A brace is attached to a drone's rear leg by a two-part clamp. The half that bears the brace exists; its partner is wanted, 80 a year.

- Leg: painted steel tube, 14 mm outside, upright.
- Existing half: 48 mm high. Its flat faces stop 0.5 mm short of the leg's axis. It has four pilot holes for 2.2 mm tapping screws, 10.5 mm to each side of the axis and 18 mm above and below mid-height. It can take about 5.5 mm of screw.
- Available screws are 9.5 mm long under a 4.2 mm head.
- The clamp must grip without marking the leg.
- The brace slides at its far end against a rubber ring, so only that ring's friction reaches the clamp.
- Outdoors, with landing shocks.

With only a ring's friction to resist, a plastic half clamp is enough, and PA12 will not scratch the paint. It is printed, like any small bracket wanted by the dozen.

The bore is 14 mm, the size of the leg, and the flat faces stop 0.5 mm short of the axis. Together with the other half this leaves a 1 mm gap, so the screws squeeze the tube before the faces can meet. The full 48 mm height spreads the grip.

Behind the leg the wall is 3.5 mm. Two ribs make the part 29 mm wide and take the four screws in 2.5 mm clearance holes. The heads sink into 4.8 mm seats, 3.5 mm from the leg's axis. That leaves 3 mm of plastic under each head, and a 9.5 mm screw then reaches 5.5 mm into the other half.

The part in CadQuery (millimetres):

```python
"""Collar cap."""

import cadquery as cq

CLEAR = {2.2: 2.5, 2.5: 2.9, 3: 3.4, 4: 4.5, 5: 5.5}
LEG_D = 14
CLAMP_GAP = 0.5
COLLAR_H, COLLAR_D, COLLAR_W, COLLAR_SCREWS, COLLAR_T, COLLAR_SEAT = 48, 21, 29, (21, 36), 6, 3.5

hole = CLEAR[2.2]

collar = (
    cq.Workplane("XY")
    .box(COLLAR_W, 2 * COLLAR_T, COLLAR_H, centered=(True, True, False))
    .edges("|Z")
    .fillet(2)
    .union(cq.Workplane("XY").circle(COLLAR_D / 2).extrude(COLLAR_H))
)
collar = collar.cut(
    cq.Workplane("XY", origin=(0, CLAMP_GAP - COLLAR_D / 2, 0))
    .rect(COLLAR_W, COLLAR_D)
    .extrude(COLLAR_H)
)
collar = collar.cut(cq.Workplane("XY").circle(LEG_D / 2).extrude(COLLAR_H))
for y, d in ((CLAMP_GAP, hole), (COLLAR_SEAT, 4.8)):
    collar = collar.cut(
        cq.Workplane("XZ", origin=(0, y, COLLAR_H / 2))
        .rarray(*COLLAR_SCREWS, 2, 2)
        .circle(d / 2)
        .extrude(-COLLAR_D)
    )

result = collar
```
